Three round conductors, each 4.4 mm across and 7 mm apart in a row, leave a sealed electronics housing through one slot. Design the seal that closes the slot around them to IPX6. At its outer face the slot measures 22.5 x 8.5 mm with full-round ends, and it narrows by 5° per side through a 2.5 mm wall. The seal is pushed in from the wide side and must stay there while conductors are threaded or plugged through it. At one of its two places a flat plate lies 1 mm above the outer face. The product uses two, so 60,000 are needed a year.

Silicone suits a seal that must stretch over a wall edge and then stay squeezed, and it is pressed to shape in one piece.

The body follows the slot's 5° taper but is 0.4 mm larger all round, and the holes are 3.9 mm for 4.4 mm conductors. Between conductor and slot the free wall of 2.7 mm is pressed into 2.05 mm, a squeeze of 24%.

A lip 1.2 mm thick and 1.2 mm wide stops the grommet at the outer face. Where the plate lies 1 mm above that face, it presses the lip by 0.2 mm and holds it down.

On the inner side a bead 0.9 mm high stands about 0.8 mm proud of the narrowed slot and keeps the grommet from backing out. Its 45° flank leads it through the slot.

The part in CadQuery (millimetres):

```python
"""Grommet. Seals three leads or pins; the wall sits between the lip, under z = 0, and the bead."""

import cadquery as cq

DRAFT_SHORT = 5
DECK_UNDER = 4
DECK_TOP = 6.5
LEAD_PITCH = 7
PORT_W = 8.5
PORT_L = PORT_W + 2 * LEAD_PITCH
GROMMET_H, GROMMET_LIP, BEAD_H, BEAD_PROUD = DECK_TOP - DECK_UNDER, 1.2, 0.9, 0.6
GROMMET_SQUEEZE, GROMMET_HOLE = 0.4, 3.9  # the wall between lead and port is squeezed 24%

wall = (
    cq.Workplane("XY")
    .slot2D(PORT_L + 2 * GROMMET_SQUEEZE, PORT_W + 2 * GROMMET_SQUEEZE)
    .extrude(GROMMET_H, taper=DRAFT_SHORT)
)
lip = (
    cq.Workplane("XY")
    .slot2D(PORT_L + 2 * GROMMET_LIP, PORT_W + 2 * GROMMET_LIP)
    .extrude(-GROMMET_LIP)
)
bead = (
    cq.Workplane("XY")
    .workplane(offset=GROMMET_H)
    .slot2D(PORT_L + 2 * BEAD_PROUD, PORT_W + 2 * BEAD_PROUD)
    .extrude(BEAD_H, taper=45)
)
grommet = (
    wall.union(lip)
    .union(bead)
    .faces(">Z")
    .workplane(origin=(0, 0, 0))
    .rarray(LEAD_PITCH, LEAD_PITCH, 3, 1)
    .hole(GROMMET_HOLE)
)

result = grommet
```
